- Throttles the air between a supply gallery and one chamber of a pneumatic measuring bridge. Six go into each gauge, 240 a year.
- At the middle of the measuring range, 0.50 mm² is open downstream of the chamber. The restrictor should match it, and all six should be alike.
- It goes in from above. The chamber is 4.6 mm wide and 15 mm deep; a side port reaches down to 11 mm and must stay clear.
- The chamber's floor is 5.6 mm thick and has an M3 thread through to the gallery, into which nothing may protrude.
- No air may pass round it. It must come out again for cleaning.
- Clean, slightly oily air at 2 bar.

An area of 0.50 mm² is a hole of 0.8 mm, so that is the orifice. Free-cutting brass takes such a fine hole cleanly, and drilling all six with the same tool keeps the branches alike.

The piece is a slotted M3 screw. Its head is 4.2 mm wide, to pass down the chamber, and 3 mm high, so it ends 12 mm below the top, under the side port. The threaded end is 4.5 mm long and stops 1.1 mm short of the gallery. A relief of 2.3 mm under the head lets it sit flat on the floor. Thread sealant closes the way round the orifice.

From the head, a 1.5 mm hole is drilled 3 mm deep, which leaves less length for the fine drill. A slot 1 mm wide and 1 mm deep takes a screwdriver, so the restrictor can be unscrewed for cleaning.

The model, in build123d:

```python
"""Restrictor. Origin: under its head"""

import math
from build123d import *

DRILL_ANGLE = 118
LEAD_IN = 0.3  # chamfer at hole mouths and spigot ends
THREADS = {"M3": (3, 0.5, 2.5), "M4": (4, 0.7, 3.3), "M4x0.5": (4, 0.5, 3.5), "M5": (5, 0.8, 4.2),
           "G1/8": (9.73, 0.907, 8.8), "M16x1.5": (16, 1.5, 14.5)}  # major diameter, pitch, tap drill
RESTRICTOR_BORE, RESTRICTOR_THROAT_D, RESTRICTOR_THROAT_DEPTH = 0.8, 1.5, 3
RESTRICTOR_HEAD_D, RESTRICTOR_HEAD_H, RESTRICTOR_L, RESTRICTOR_RELIEF = 4.2, 3, 4.5, (2.3, 1.1)
DRIVE_SLOT_W, DRIVE_SLOT_DEPTH = 1, 1
UP = (Align.CENTER, Align.CENTER, Align.MIN)
DOWN = (Align.CENTER, Align.CENTER, Align.MAX)


def point_length(d):
    return d / 2 / math.tan(math.radians(DRILL_ANGLE / 2))


def flat_hole(d, depth, lead_in=0):
    Cylinder(d / 2, depth, align=DOWN, mode=Mode.SUBTRACT)
    if lead_in:
        Cone(d / 2, d / 2 + lead_in, lead_in, align=DOWN, mode=Mode.SUBTRACT)


def drilled_hole(d, depth, lead_in=0):
    """A blind hole; its depth runs to the drill's tip."""
    flat_hole(d, depth - point_length(d), lead_in)
    with Locations((0, 0, -depth)):
        Cone(0, d / 2, point_length(d), align=UP, mode=Mode.SUBTRACT)


def half_section(points):
    """The sketch of a turned piece, from its corners as (radius, z)."""
    with BuildSketch(Plane.XZ) as section:
        with BuildLine():
            Polyline(*points, close=True)
        make_face()
    return section.sketch


r, (relief_d, relief_l) = THREADS["M3"][0] / 2, RESTRICTOR_RELIEF
with BuildPart() as restrictor:
    revolve(half_section([
        (0, RESTRICTOR_HEAD_H), (RESTRICTOR_HEAD_D / 2, RESTRICTOR_HEAD_H), (RESTRICTOR_HEAD_D / 2, 0), (relief_d / 2, 0),
        (relief_d / 2, -relief_l), (r, -relief_l), (r, LEAD_IN - RESTRICTOR_L), (r - LEAD_IN, -RESTRICTOR_L),
        (0, -RESTRICTOR_L)]), Axis.Z)
    Hole(RESTRICTOR_BORE / 2)
    with Locations((0, 0, RESTRICTOR_HEAD_H)):
        drilled_hole(RESTRICTOR_THROAT_D, RESTRICTOR_THROAT_DEPTH)
        Box(2 * RESTRICTOR_HEAD_D, DRIVE_SLOT_W, DRIVE_SLOT_DEPTH, align=DOWN, mode=Mode.SUBTRACT)

result = restrictor.part
```
